Two moulded plastic gripper fingers close on the tab of a print plate, and each needs a gripping surface that doesn't slip. Each finger ends in a tongue 15 mm high, 21 mm wide at its root and 55 mm long, whose sides lean inward by 0.7° toward the tip. The gripping face must be parallel to the finger's middle plane and 13 mm from it, so that the two faces meet when the jaws are shut. The grip reaches 100 N. The surface has to cover the tongue's side from about 5 to 50 mm beyond the root, and will touch oily and dusty plates. Two are used on each arm, or 4,000 a year.

The tongue's side leans, but the gripping face may not, so the pad is a wedge. At 5 mm from the root the tongue's side is 10.44 mm from the middle plane, which calls for 2.56 mm of rubber. At 50 mm it calls for 3.11 mm.

NBR grips well and stands oil. The pad is pressed and cured in a simple two-plate mould, parted at the gripping face, and bonded to the tongue.

It is 45 mm long and 10 mm high, which keeps it on the flat of the 15 mm side. At 100 N the pressure is 100 / (45 × 10) = 0.22 MPa, which the rubber takes with little squeeze. The corners are rounded to 2 mm, so they don't start to peel.

CAD program (build123d, mm):

```python
"""Finger pad. A rubber wedge that makes up for the tongue's draft, so that the two gripping faces are parallel.

z = 0 is the gripping face, and the sloping face is bonded to the tongue. X runs toward the tongue's tip, from 5 mm beyond its root.
"""

import math
from build123d import *

JAW_GAP = 32
JAW_W = 22
STROKE = 30
FINGER_W = 22
FINGER_STEP = 134
DRAFT = 0.7
PAD_Z, PAD_L, PAD_H, PAD_FACE = 138, 45, 10, JAW_GAP + JAW_W / 2 - STROKE  # the pads meet when the jaws are shut

thick = lambda x: PAD_FACE - (FINGER_W - 1) / 2 + (PAD_Z + x - FINGER_STEP + 1) * math.tan(math.radians(DRAFT))
with BuildPart() as pad:
    with BuildSketch(Plane.XZ):
        Polygon((0, 0), (PAD_L, 0), (PAD_L, thick(PAD_L)), (0, thick(0)), align=None)
    extrude(amount=PAD_H / 2, both=True)
    fillet(pad.edges().filter_by(Axis.Z), 2)

result = pad.part
```
